Please design the air seal for the pistons of a swivel unit: one at each end of each piston, four a unit, 6,000 a year.

The bore is 25 mm, hard anodised. The piston is 24.5 mm, with a groove 4 mm wide and a 19 mm floor. Air at up to 6.5 bar comes only from the piston's own end; behind the seal is the greased, unpressurised gear space. The piston moves 21 mm at about 42 mm/s, and friction comes straight off the unit's torque. At assembly the ring has to cross a stretch where the bore is widened to 26 mm and open on one side; it should not touch the edge of that opening. Some coolant mist can come in with the air.

Pressure comes from one side only, so a lip ring is enough: air spreads its lips, and it presses hard only when there is something to hold. An O-ring would be squeezed all the time and drag more.

One lip runs on the bore and one lies on the groove's floor. Free, they measure 25.5 mm and 18.5 mm, which is 0.25 mm of press at each face. At 25.5 mm the ring has 0.25 mm to spare all round in the 26 mm stretch, but only while the piston is central. The guide ring ahead of the seal is in the wide stretch too, so the 24.5 mm piston can sink 0.25 mm in the 25 mm bore. That uses up the room, and a lip can touch the opening's edge. Push each piston in with the opening facing up: it then sinks away from the edge. The lips are 1.1 mm thick at their ends.

The heel is 1.5 mm high. At its base it fills the groove from 19 to 24.5 mm, and it widens to 24.9 mm at most, which leaves about 0.04 mm to the bore all round. That does not keep it off the bore: the guide rings leave the piston 0.05 mm of play to each side, and air squeezes the heel wider. Expect the heel to rub and add some drag to the lip's. At 3.5 mm the ring has 0.5 mm of room in the groove, which lets air in behind the lips.

FKM withstands coolant and grease. The mould parts at the lips' ends.

CAD program (CadQuery, mm):

```python
"""Piston seal. A lip ring; its lips point to +z, toward the air."""

import cadquery as cq

BORE_D = 25
PISTON_D = 24.5
SEAL_GROOVE_D = 19
SEAL_W, SEAL_HEEL, SEAL_LIP, SEAL_PRESS = 3.5, 1.5, 1.1, 0.25


def half_section(points):
    """Half the section of a round piece, from (diameter, z)."""
    return cq.Workplane("XZ").polyline([(d / 2, z) for d, z in points]).close()


heel, lips = -SEAL_W / 2, SEAL_W / 2
inside, outside, middle = SEAL_GROOVE_D - 2 * SEAL_PRESS, BORE_D + 2 * SEAL_PRESS, (SEAL_GROOVE_D + BORE_D) / 2
seal = half_section([(SEAL_GROOVE_D, heel), (PISTON_D, heel), (outside, lips), (outside - 2 * SEAL_LIP, lips), (middle + SEAL_LIP * 0.8, heel + SEAL_HEEL),
                     (middle - SEAL_LIP * 0.8, heel + SEAL_HEEL), (inside + 2 * SEAL_LIP, lips), (inside, lips)]).revolve(360, (0, 0, 0), (0, 1, 0))

result = seal
```
